The lid closes the small box behind a field gantry's beam and carries its emergency stop switch. Measured from the lid's centre, the box is 70 x 40 mm outside with 4.5 mm corner radii and 2.4 mm walls, and has four pilot holes for 2.9 mm tapping screws at ±30.5 and ±15.5 mm. The switch is a standard 22 mm type for a 22.3 mm panel hole, with a 26 mm collar outside and a lock nut inside. Someone may slap the button with 100 N. The box holds 12 V wiring of up to 12.5 A, works outdoors in dry weather, and one is made a year.

The wiring can carry 12.5 A, so the lid is flame-retardant ABS. For a single piece, filament printing needs no tool. It is printed face down, which gives the visible side the smoothness of the bed.

The outline follows the box. The lid is a flat plate 3 mm thick, with nothing on its back to foul the lock nut. The switch's collar ends 13 mm from the centre and the box's long walls begin at 17.6 mm, so a slap on the button crosses less than 5 mm of unsupported plate before it reaches a wall.

The centre hole is 22.3 mm. The corner holes are 3.4 mm, half a millimetre over the screws, which takes up the errors of two printed parts.

The model, in OpenSCAD:

```openscad
// Stop box lid.

$fn = 96;

STOP_SIZE = [70, 40, 44];
STOP_PANEL = 3;
STOP_CORNER = 4.5;
STOP_LID_HOLES = [STOP_SIZE[0] - 2 * STOP_CORNER, STOP_SIZE[1] - 2 * STOP_CORNER];
BUTTON_D = 22;
CLEARANCE_3 = 3.4;

module rectangle_rounded(size, r) {
    offset(r = r)
        square([size[0] - 2 * r, size[1] - 2 * r], center = true);
}

translate([0, 0, -STOP_PANEL])
    linear_extrude(height = STOP_PANEL)
        difference() {
            rectangle_rounded(STOP_SIZE, STOP_CORNER);
            for (x = [-1, 1], y = [-1, 1])
                translate([x * STOP_LID_HOLES[0] / 2, y * STOP_LID_HOLES[1] / 2])
                    circle(d = CLEARANCE_3);
            circle(r = BUTTON_D / 2 + 0.15);
        }
```
